When a leash catches this robot in a fall, its battery pack must not slide on its deck. A strap already holds the pack down; this part stops it moving sideways.

- The pack weighs 0.35 kg and has a flat plastic underside, with grip grooves 1.5 mm wide every 9 mm, that may not be drilled.
- It lies on two rubber pads, 5 mm above a deck 4 mm thick.
- The pads leave 54 mm free between them along the pack.
- In the middle of that gap the deck has a round-ended slot, 24.5 mm long across the pack and 12.5 mm wide.
- A computer hangs under the deck, so nothing may stand out below.
- Load: three times the pack's weight, about 10 N, in any level direction.
- The pack is lifted out by hand.
- 50 a year.

With no drilling allowed, the part has to be stuck on, and it needs area. A 48 × 36 mm plate fits between the pads with 3 mm at each end and gives 17 cm² for acrylic tape, of which about 14 cm² touch the pack between its grip grooves. At 10 N the tape sees about 0.007 MPa.

A tongue, 24 × 12 mm with round ends, enters the slot with 0.25 mm of play a side. It stands 8.5 mm from the pack: 5 mm across the gap and 3.5 mm into the deck, so it ends 0.5 mm short of the underside. These figures leave out the tape, whose thickness comes off that 0.5 mm. The tape may be 0.25 mm thick at most; acrylic foam tape of 1.1 mm would push the tongue 0.6 mm out below the deck.

The plate is 3 mm thick, which leaves 2 mm above the deck, or 1.75 mm with tape of 0.25 mm. The 1.5 mm fillet at the tongue's root fits in that space. A 0.6 mm chamfer leads the tongue into the slot.

It is printed solid in PETG with the taped face on the bed, where it comes out smooth.

CAD program (FreeCAD, mm):

```python
"""Battery cleat. Its face z = 0 is stuck to the pack with acrylic tape. The tongue keys the pack in the middle deck, and the strap holds it in."""

import FreeCAD as App
import Part
from FreeCAD import Vector

PAD_T = 5
CLEAT_SIZE, CLEAT_T = (48, 36), 3  # taped under the pack's middle, between the pads
TONGUE_L = 24
TONGUE_W = 12
TONGUE_IN = 3.5

length, width = CLEAT_SIZE
plate = Part.makeBox(length, width, CLEAT_T, Vector(-length / 2, -width / 2, 0))
corners = [e for e in plate.Edges if abs(e.CenterOfMass.z - CLEAT_T / 2) < 1e-4]
plate = plate.makeFillet(4, corners)

r = TONGUE_W / 2
y = TONGUE_L / 2 - r  # centres of the round ends
slot = Part.Wire([
    Part.LineSegment(Vector(r, -y, 0), Vector(r, y, 0)).toShape(),
    Part.Arc(Vector(r, y, 0), Vector(0, y + r, 0), Vector(-r, y, 0)).toShape(),
    Part.LineSegment(Vector(-r, y, 0), Vector(-r, -y, 0)).toShape(),
    Part.Arc(Vector(-r, -y, 0), Vector(0, -y - r, 0), Vector(r, -y, 0)).toShape(),
])
height = PAD_T + TONGUE_IN
tongue = Part.Face(slot).extrude(Vector(0, 0, height))
cleat = plate.fuse(tongue).removeSplitter()

# foot of the tongue
foot = [
    e for e in cleat.Edges
    if abs(e.CenterOfMass.z - CLEAT_T) < 1e-4
    and abs(e.CenterOfMass.x) < r + 0.1
    and abs(e.CenterOfMass.y) < TONGUE_L / 2
]
cleat = cleat.makeFillet(1.5, foot)

top = [e for e in cleat.Edges if abs(e.CenterOfMass.z - height) < 1e-4]
cleat = cleat.makeChamfer(0.6, top)  # lead-in

result = cleat
Part.show(result)
```
